Three identical members tie the side rails of a crawler's rear deck together, and the deck is bolted to the steel chassis through them. Six are needed a year.

- The rails' inner faces are 540 mm apart. Datum: the middle between them.
- The rails are aluminium, 40 mm high, and a flat deck sheet lies flush on top of rails and members.
- At the front member, two M12 bolts run horizontally, lengthwise to the vehicle, at ±100 mm and at half the rails' height.
- At the middle member, one M12 bolt runs vertically at the datum.
- The front and middle members rest on a chassis beam 80 mm wide, centred on the datum.
- These bolts alone hold the deck, about 70 kg with all it carries, through jolts on rough ground. They are tightened fully.
- The vehicle dives to 300 m and comes up again, so no hollow may be sealed.

One piece has to serve in three places, so every member gets all the bolt holes and the welder can't mix them up.

I saw it 540 mm long from 6061 box section, 40 × 60 × 3 mm. The 40 mm side stands upright and matches the rails, so the deck sheet lies flat; the 60 mm side gives the sheet a broad seat.

A fully tightened M12 bolt would crush a 3 mm wall. The three bolt holes are therefore 25 mm in diameter and take welded-in sleeves to carry the clamping force from face to face. Two run the 60 mm way at ±100 mm, and one the 40 mm way in the middle.

Sleeves of 20 × 3 mm tube would be too weak. A fully tightened stainless M12 bolt (A4-70) pulls some 26 kN, which puts 162 MPa on the tube's 160 mm², and 6061 softened by welding yields at about 115 MPa. The holes are therefore sized for sleeves of 25 mm 6061 bar drilled 13.5 mm: that makes 75 MPa. The sleeves' designer is asked for one 40 mm and two 60 mm long for each member. A 24 mm washer goes under each bolt head or nut that bears on a sleeve.

Welding closes the ends against the rails. A 6 mm hole runs through both walls, 54 mm from the middle. The deck sheet covers its upper end; the lower one lets the weld's gas out and later the sea in and out, so pressure can't collapse the box, though a little air stays inside. All holes are drilled in one jig.

The part in CadQuery (millimetres):

```python
"""Deck cross member. It runs along z from one end, so the brief's datum is at z = 270; x is up, and y is lengthwise to the vehicle."""

import cadquery as cq

SLEEVES = {12: (25, 5.75)}  # crush sleeves by bolt: tube and wall; for M12, bar drilled 13.5

w, h, wall = 40, 60, 3
DECK_STUDS = (-100, 100)
DECK_Y = 300
DECK_HALF = DECK_Y - h / 2
length = 2 * DECK_HALF
r = 2 * wall
sleeve = SLEEVES[12][0]

bore = (
    cq.Workplane("XY")
    .rect(w - 2 * wall, h - 2 * wall)
    .extrude(length)
    .edges("|Z")
    .fillet(r - wall)
)
bar = cq.Workplane("XY").rect(w, h).extrude(length).edges("|Z").fillet(r).cut(bore)

# Where a bolt passes a hollow bar, its hole takes a welded-in sleeve.
through = cq.Workplane("YZ").center(0, DECK_HALF).circle(sleeve / 2).extrude(w, both=True)
across = (
    cq.Workplane("XZ")
    .pushPoints([(0, DECK_HALF + y) for y in DECK_STUDS])
    .circle(sleeve / 2)
    .extrude(h, both=True)
)

# A welded hollow bar: a hole lets the weld's gas out and the sea in.
flood = cq.Workplane("YZ").center(0, round(0.4 * length)).circle(6 / 2).extrude(w, both=True)

result = bar.cut(through).cut(across).cut(flood)
```
